Eight disc magnets, 10 mm across and 5 mm thick, pull a sealed ink cup down onto a steel-backed printing plate. This part carries them inside the cup, surrounded by ink.

From the plate's surface upward:
- The magnets' lower faces stand at 1 mm, where the eight together pull about 95 N. The pull must be even around the cup.
- The cup's underside is at 4 mm. From there an M72 x 1 thread goes 7 mm up into it.
- A ceramic wiping ring of 82 mm bore surrounds the part and must not be touched.
- Ink must reach a 25 x 20 mm image that lies under the middle of the cup.

The part is unscrewed for cleaning, and ketone solvents are used. 60 are wanted each year.

Aluminium does not divert the magnets' field, so the pull goes to the plate. The part is a threaded ring, turned from 6061 bar.

Its flange is 78 mm across, 2 mm clear of the ceramic ring all round, and 3 mm thick, which fills the height between 1 mm and the cup's underside. Above it come a 2 mm relief groove and 4.5 mm of M72 x 1 thread, so the flange can seat fully.

The magnets lie in eight flat-bottomed pockets, 10.1 mm wide and 5 mm deep, open at the underside. Flush magnets keep the 1 mm gap. The plate pulls each one downward with about 12 N, so they are glued in with a solvent-proof epoxy that withstands ketones. Evenly spaced on a 56 mm circle, they leave about 3 mm of wall to the bore and 6 mm to the rim. The thinnest wall, 2.15 mm, is behind the relief groove, which the pockets reach past the flange.

The 40 mm bore lets ink down to the whole image, whose diagonal is 32 mm.

With smooth faces alone, the part would offer inky fingers only its 3 mm rim when dried ink holds the thread. So it has two 5 mm holes for a pin spanner with 4 mm pins, drilled through opposite each other on the 56 mm circle. Each is midway between two magnets, with about 3.4 mm of wall to their pockets.

CAD program (OpenSCAD, mm):

```openscad
/*
Magnet holder, the way up it stands in the cup. z = 0 is its underside,
1 mm above the printing plate's surface.
*/

$fn = 192;
eps = 0.01;

LEAD_IN = 0.5;

// (diameter, length) steps from z = 0 upward
FLANGE = [78, 3];
GROOVE = [70.4, 2];
COLLAR = [72, 4.5];
BORE = 40;
LENGTH = FLANGE[1] + GROOVE[1] + COLLAR[1];

MAGNET = [10, 5];  // diameter, length
MAGNET_CIRCLE = 56;
MAGNETS = 8;
SPANNER_HOLE = 5;  // for a pin spanner with 4 mm pins, which unscrews the holder for cleaning

// The profile that the holder is revolved from, with a lead-in at both ends.
module half_section() {
    groove_z = FLANGE[1];
    collar_z = FLANGE[1] + GROOVE[1];

    polygon([
        [BORE / 2 + LEAD_IN, 0],
        [FLANGE[0] / 2 - LEAD_IN, 0],
        [FLANGE[0] / 2, LEAD_IN],
        [FLANGE[0] / 2, groove_z],
        [GROOVE[0] / 2, groove_z],
        [GROOVE[0] / 2, collar_z],
        [COLLAR[0] / 2, collar_z],
        [COLLAR[0] / 2, LENGTH - LEAD_IN],
        [COLLAR[0] / 2 - LEAD_IN, LENGTH],
        [BORE / 2 + LEAD_IN, LENGTH],
        [BORE / 2, LENGTH - LEAD_IN],
        [BORE / 2, LEAD_IN]
    ]);
}

module holder() {
    difference() {
        rotate_extrude() half_section();

        for (i = [0 : MAGNETS - 1])
            rotate([0, 0, i * 360 / MAGNETS])
                translate([MAGNET_CIRCLE / 2, 0, -eps])
                    cylinder(r = MAGNET[0] / 2 + 0.05, h = MAGNET[1] + eps);

        for (i = [0, 1])  // each midway between two magnets
            rotate([0, 0, 180 / MAGNETS + i * 180])
                translate([MAGNET_CIRCLE / 2, 0, -eps])
                    cylinder(d = SPANNER_HOLE, h = LENGTH + 2 * eps);
    }
}

holder();
```
